This stud is the ball of the joint between a robot's leg and its head; 180 are needed a year, three to a robot. Bronze seats of 34 mm spherical diameter hold the ball, the upper one from 3 to 18 mm above its centre, the lower one from 0.5 to 10 mm below it, where it opens to 27 mm for the neck. The head's flat pad lies 26 mm below the centre and has a 20 mm pilot, 2 mm deep, over an M14 × 1.5 thread 24 mm deep. The joint is closed before it is fitted, so the stud can be turned only by a key through a 14 mm hole above the ball. The leg pushes and pulls with up to 12 kN and stays within 9° of the stud's axis. Grease and a rubber boot protect it.

The ball must be hard to run in bronze, while the neck should stay tough, so I turn the stud from 16MnCr5, case-harden the ball and grind it.

The top of the ball is cut flat 14 mm above its centre, which makes room for a 10 mm hexagon socket, 8 mm deep. The key measures 11.5 mm over its corners and passes the 14 mm hole. Between the flat and the seat's lower edge about 590 mm² of projected area remain, so a 12 kN push gives 20 MPa. The lower seat has only about 335 mm², so a 12 kN pull gives 36 MPa, which greased phosphor bronze still bears at these slow swings. The neck is 20 mm thick and enters the pilot, which takes the side force: 12 × sin 9° = 1.9 kN, or about 62 MPa of bending at the pad. Its end face seats on the pilot's floor, and a relief 2 mm wide lets the M14 thread pull it down fully. The relief is only 11.7 mm thick and would see about 445 MPa under a pull if that face lifted. Keeping the face shut takes about 14 kN against the bending and 12 kN against the pull, 26 kN in all. So the stud must be tightened to 90 Nm, which gives about 36 kN at a friction of 0.14; with the twist, that puts about 430 MPa in the relief, where the hardened core yields near 600.

CAD program (build123d, mm):

```python
"""Ball stud."""

import math
from build123d import *

def ring(diameter, count, first=0.0):
    """Spots evenly spaced on a pitch circle."""
    return polar(diameter, [first + 360 * k / count for k in range(count)])


def polar(diameter, angles):
    return [(diameter / 2 * math.cos(math.radians(a)), diameter / 2 * math.sin(math.radians(a))) for a in angles]


KEY_AF = {3: 2.5, 4: 3, 5: 4, 6: 5, 8: 6, 10: 8, 12: 10, 16: 14, 20: 17}
SLIP = 0.04                     # a pilot's clearance, off the shaft
PIN_BEARING = (20, 42, 15)
PIN_THREAD = 14
PIN_PILOT = 2
PIN_RELIEF = 11.7
RELIEF_W = 2
SOCKET_DEPTH = 8
BALL_D = 34
STUD_SEAT = 26
STUD_END = 47
BALL_FLAT = 14
STUD_NECK = PIN_BEARING[0] - SLIP
FACING = {"+X": Rot(0, 90, 0), "-X": Rot(0, -90, 0), "+Y": Rot(-90, 0, 0), "-Y": Rot(90, 0, 0), "+Z": Rot(0, 0, 0), "-Z": Rot(180, 0, 0)}


def on(side, level, spots=((0, 0),)):
    """Places on the face that looks toward side; a spot gives the other two coordinates in x, y, z order."""
    k = "XYZ".index(side[1])
    return [Pos(*spot[:k], level, *spot[k:]) * FACING[side] for spot in spots]


def point(place, x=0, y=0, z=0):
    return (place * Pos(x, y, z)).position


def way(place, x=0, y=0, z=0):
    return point(place, x, y, z) - point(place)


def up(z):
    return Pos(0, 0, z)


def sketch(points):
    """A face through corners (x, y), or (x, y, r): rounded with r, or chamfered by -r."""
    edges, ends = [], []
    for k, (x, y, *size) in enumerate(points):
        here, r = Vector(x, y), size[0] if size else 0
        a, b = ((Vector(*points[j][:2]) - here).normalized() for j in (k - 1, (k + 1) % len(points)))
        half = math.radians(a.get_angle(b)) / 2
        back = r / math.tan(half) if r > 0 else -r
        ends.append((here + a * back, here + b * back))
        if r > 0:
            edges.append(Edge.make_three_point_arc(ends[-1][0], here + (a + b).normalized() * (r / math.sin(half) - r), ends[-1][1]))
        elif r:
            edges.append(Edge.make_line(*ends[-1]))
    edges += [Edge.make_line(ends[k - 1][1], ends[k][0]) for k in range(len(ends)) if (ends[k - 1][1] - ends[k][0]).length > 1e-6]
    face = Face(Wire(edges))
    return face if face.normal_at().Z > 0 else -face


def hexagon(across):
    return ring(across / math.cos(math.radians(30)), 6)


def prism(points, z0, z1, at=Location(), mode=Mode.ADD, taper=0):
    """An outline extruded from z0 to z1."""
    extrude(at * up(z0) * sketch(points), abs(z1 - z0), dir=way(at, z=math.copysign(1, z1 - z0)), taper=taper, mode=mode)


def turned(*points, at=(Location(),), mode=Mode.ADD):
    """A half section of corners (diameter, z) or (diameter, z, chamfer), revolved about z at each place."""
    body = Solid.revolve(Rot(90, 0, 0) * sketch([(d / 2, z, *(-c for c in edge)) for d, z, *edge in points]), 360, Axis.Z)
    with Locations(*at):
        add(body, mode=mode)


def disc(d, z0, z1, bore=0, edge=0, at=(Location(),), mode=Mode.ADD):
    inner = edge if bore else 0
    turned((bore, z0, inner), (d, z0, edge), (d, z1, edge), (bore, z1, inner), at=at, mode=mode)


def bored(places, *steps, lead=0.0):
    """A hole of flat-bottomed steps (diameter, depth) into each place, with a lead-in at its mouth."""
    points, depth = [(0, 0)], 0
    for d, deeper in steps:
        points += [(d + 2 * lead, 0), (d, -lead)] if lead and not depth else [(d, -depth)]
        points.append((d, -deeper))
        depth = deeper
    turned(*points, (0, -depth), at=places, mode=Mode.SUBTRACT)


def key_socket(z, across=KEY_AF[12], depth=SOCKET_DEPTH):
    """A broached hexagon over a drilled pilot with room for the chips."""
    bored(on("+Z", z), (across + 0.2, depth + 3))
    prism(hexagon(across), z - depth, z, mode=Mode.SUBTRACT)


neck = STUD_SEAT + PIN_PILOT
with BuildPart() as p:
    Sphere(BALL_D / 2)
    disc(BALL_D, BALL_FLAT, BALL_D, mode=Mode.SUBTRACT)
    turned((0, 0), (STUD_NECK, 0), (STUD_NECK, -neck, 0.3), (PIN_THREAD, -neck), (PIN_THREAD, -STUD_END, 1), (0, -STUD_END))
    disc(PIN_THREAD, -neck - RELIEF_W, -neck, bore=PIN_RELIEF, mode=Mode.SUBTRACT)
    key_socket(BALL_FLAT)

result = p.part
```
